- Job: brace the corner of a bracket that holds up the inner edge of a brush table. Sheet metal slides over the table on a CNC punch press.
- Datum: the corner where the bracket's upright post stands on its level arm. Both are 60 x 60 x 4 mm mild steel tubes, welded together.
- From the datum, the arm's top runs 143 mm to an upright flange that is welded on all round. The post's face rises 186 mm to the table's frame.
- Room: 143 x 186 mm in that corner, and the tubes' width of 60.
- Load: at worst a whole 150 kg sheet rests on one bracket, 1500 N down the post. Its drag on the bristles, with friction taken as 0.3, pushes the post's top along the arm with 450 N, either way.
- Dry workshop, some oil.
- 480 a year, four to a machine.

The sideways push is what strains this corner: 450 N x 186 mm = 84 Nm at the post's foot. There the post's front wall stands across the arm's 4 mm top wall, which can flex. A triangular plate spreads the push along the arm.

- **Material and process:** 8 mm S235, laser cut flat. It welds readily to the mild steel tubes and is painted with the table afterwards.
- **Legs, 105 mm each:** they brace more than half of the post's height, and stop 38 mm short of the flange, so that its weld stays clear.
- **Toes:** cut off 5 mm high, because a sharp point would melt away in welding.
- **Inner corner:** left square, so the weld across the post's foot has to stop on each side of the plate.
- **Hole:** 28 mm, centred 35 mm from both legs. It leaves 21 mm of steel to each leg and 14 mm to the sloping edge.

CAD program (build123d, mm):

```python
"""Table gusset."""

from math import acos, sin, tan
from build123d import *

TABLE_GUSSET = (105, 8)
GUSSET_HOLE = 28
ADD = Mode.ADD
CUT = Mode.SUBTRACT


def both(half):
    return (-half, half)


def outline(points):
    """The face inside the corners (u, v) or (u, v, radius)."""
    corners, runs = [Vector(p[0], p[1]) for p in points], []
    for k, corner in enumerate(corners):
        r = points[k][2] if len(points[k]) > 2 else 0
        if not r:
            runs.append([corner])
            continue
        back, on = (corners[k - 1] - corner).normalized(), (corners[(k + 1) % len(corners)] - corner).normalized()
        half = acos(back.dot(on)) / 2
        runs.append([corner + back * (r / tan(half)), corner + (back + on).normalized() * (r / sin(half) - r), corner + on * (r / tan(half))])
    edges = []
    for run, following in zip(runs, runs[1:] + runs[:1]):
        if len(run) == 3:
            edges.append(Edge.make_three_point_arc(*run))
        if (following[0] - run[-1]).length > 1e-6:
            edges.append(Edge.make_line(run[-1], following[0]))
    return Face(Wire(edges))


def extent(axis, span):
    low, high = sorted(span)
    return {"x": Plane.YZ.offset(low), "y": Plane.XZ.offset(-high), "z": Plane.XY.offset(low)}[axis], high - low


def prism(axis, span, shape, mode=ADD, spots=((0, 0),)):
    """Extrudes a face, or the outline through a list of corners, at each spot."""
    plane, amount = extent(axis, span)
    with BuildSketch(plane) as section:
        with Locations(*spots):
            add(outline(shape) if isinstance(shape, list) else shape)
    extrude(section.sketch, amount, dir=plane.z_dir, mode=mode)


def boss(axis, span, d, spots=((0, 0),), mode=ADD):
    plane, amount = extent(axis, span)
    with BuildSketch(plane) as section:
        with Locations(*spots):
            Circle(d / 2)
    extrude(section.sketch, amount, dir=plane.z_dir, mode=mode)


def bore(axis, span, d, spots=((0, 0),)):
    boss(axis, span, d, spots, CUT)


leg, thick = TABLE_GUSSET
with BuildPart() as gusset:
    prism("y", both(thick / 2), [(0, 0), (leg, 0), (leg, 5), (5, leg), (0, leg)])
    bore("y", both(thick / 2), GUSSET_HOLE, [(leg / 3, leg / 3)])

result = gusset.part
```
